Please design the front cover over the incoming lugs of a floor-standing switchboard. Bare live metal starts 139 mm behind it, so no finger may get past its edges. An electrician takes it off with a tool, alone; it may weigh 8 kg.

Heights are from the floor, widths from the centre line, depths from the cabinet's front, with which the cover lies flush. The uprights leave an opening 473 to each side. Their rebate floors lie 24 deep, from 438 outward, with M6 threads at 452.5, at heights 1812 and 2249. The header's lower edge is at 2311. The covers below end at 1760, and between them a filler plate, also 24 deep, reaches 1775.

Two nameplates are glued on at the centre line: 254 × 50 at height 1792 and 124 × 38 at 1857. The cover must be earthed by its fixings. Indoors; 1,000 a year.

The cover has to be flush in front and rest on a floor 24 mm behind, so I make it a pan: a flat face with four flanges 24 mm deep. The flanges are both its feet and its stiffening. It is laser-cut and bent from 1.5 mm steel. Face and flanges come to 0.57 m², or 6.7 kg; 2 mm sheet would weigh 9 kg and miss the limit.

At 928 × 541 mm it leaves 9 mm at each side, where the rebate floor closes the gap, 7 mm under the header and 3 mm above the lower covers. None of these admits a finger. The lower flange meets the filler plate.

Four 9 mm holes take screws with an 8 mm shoulder, 23.7 mm long. The head draws the cover in by 0.3 mm and then stops, so it can't dent the face. The paint is masked under the heads, which earths the cover.

CAD program (CadQuery, mm):

```python
"""Upper cover. The origin is the middle of its front face, 2033.5 above the floor; Y runs back into the cabinet, Z up."""

import cadquery as cq

COVER_T = 1.5
REBATE = 24
CLEAR_8 = 9
COVER_W, COVER_SCREW_X = 928, 452.5
UPPER_Z, UPPER_SCREW_Z = (1763, 2304), (1812, 2249)
BOTH = (-1, 1)


def mean(pair):
    return (pair[0] + pair[1]) / 2


def span(pair):
    return pair[1] - pair[0]


def folded(width, length, t):
    """A sheet folded up along both sides, running along Z and open towards +Y. Bends have one thickness inside."""
    centered = (True, False, True)
    outer = cq.Workplane("XY").box(width, REBATE, length, centered=centered).edges("|Z and <Y").fillet(2 * t)
    inner = cq.Workplane("XY").box(width - 2 * t, REBATE, length, centered=centered).edges("|Z and <Y").fillet(t)
    return outer.cut(inner.translate((0, t, 0)))


def edge_screws(heights, sides=BOTH):
    return [(s * COVER_SCREW_X, z) for s in sides for z in heights]


width = COVER_W
z = UPPER_Z
screws = edge_screws(UPPER_SCREW_Z)

t, relief = COVER_T, 2 * (2 * COVER_T + 1)
sides = folded(width, span(z) - relief, t)
ends = folded(span(z), width - relief, t).rotate((0, 0, 0), (0, 1, 0), 90)
holes = (
    cq.Workplane("XZ")
    .pushPoints([(x, up - mean(z)) for x, up in screws])
    .circle(CLEAR_8 / 2)
    .extrude(REBATE, both=True)
)

result = sides.union(ends).cut(holes)
```
